A ceiling runner has one slot facing up for hangers and one down for services. This part forms one slot; two identical ones sit back to back. Sizes are from the slot's centre line and back face.

- Channel nuts: mouth 22.2 mm wide, outside 41.3 mm wide, lip tops 41.3 mm above the back face, lip edges turned in 7.1 mm.
- At least 35.5 mm clear inside, so a nut can turn.
- The back is joined flat to its twin by 8 mm spot welds, 50 mm apart along the centre line.
- On the lower one, a flat strip lies against each lip top, from 11.1 mm outwards.
- Load: 2 kN a nut, half on each lip edge, nuts 50 mm apart or more; over 300 mm, 7.78 kN on the lower one and 11.8 kN on the upper.
- Indoors, -20 to 60 °C.
- 200,000 of 300 mm a year (60,000 m). Low cost.

The nut fixes the outline, so the wall is the main choice. Each lip edge takes 1 kN, 7.05 mm from the middle of the wall. Shared over 50 mm, a 2.5 mm wall sees 135 MPa, against 235 MPa yield for S235. A 1.5 mm wall would see about 430 MPa. Above 2.9 mm the nut could no longer turn; 2.5 mm leaves 36.3 mm inside.

The floor is tighter. The nuts pull on the lip edges, 12.35 mm from the centre line and so 8.35 mm beyond the edge of the spot welds. Averaged over 300 mm, the floor there sees 104 MPa in the lower part and 5,900 N × 8.35 mm / (300 × 2.5² / 6 mm³) = 158 MPa in the upper, both below yield. But the welds hold only 8 mm in every 50 mm, so the stress peaks beside each one and can pass yield there. A pull test must settle that.

At 60,000 m a year I roll form it from slit coil: one thickness, symmetric, six bends. The inside radius is 2 mm, 0.8 of the wall, which makes the outside 4.5 mm. That leaves a flat back 32.3 mm wide for the joint, but only 0.55 mm of flat on each lip top, so the strips need a jig.

The part in CadQuery (millimetres):

```python
"""Channel. Lipped channel along y, the back of its web on z = 0, its mouth up."""

import cadquery as cq

LENGTH = 300
WIDTH = 41.3
HEIGHT = 41.3
WALL = 2.5
MOUTH = 22.2
LIP_DEPTH = 7.1
BEND_R = 2
OUTSIDE_R = BEND_R + WALL

# Half the section, outside and inside: web, wall, lip, hook
half = [
    (WIDTH / 2, 0),
    (WIDTH / 2, HEIGHT),
    (MOUTH / 2, HEIGHT),
    (MOUTH / 2, HEIGHT - LIP_DEPTH),
    (MOUTH / 2 + WALL, HEIGHT - LIP_DEPTH),
    (MOUTH / 2 + WALL, HEIGHT - WALL),
    (WIDTH / 2 - WALL, HEIGHT - WALL),
    (WIDTH / 2 - WALL, WALL),
]
other_half = [(-x, z) for x, z in reversed(half)]

channel = (
    cq.Workplane("XZ")
    .polyline(half + other_half)
    .close()
    .extrude(LENGTH / 2, both=True)
)

# Bends, inside then outside
channel = channel.edges("|Y").edges(">>Z[1] or >>Z[-2]").fillet(BEND_R)
channel = channel.edges("|Y").edges("<Z or >Z").fillet(OUTSIDE_R)

result = channel
```
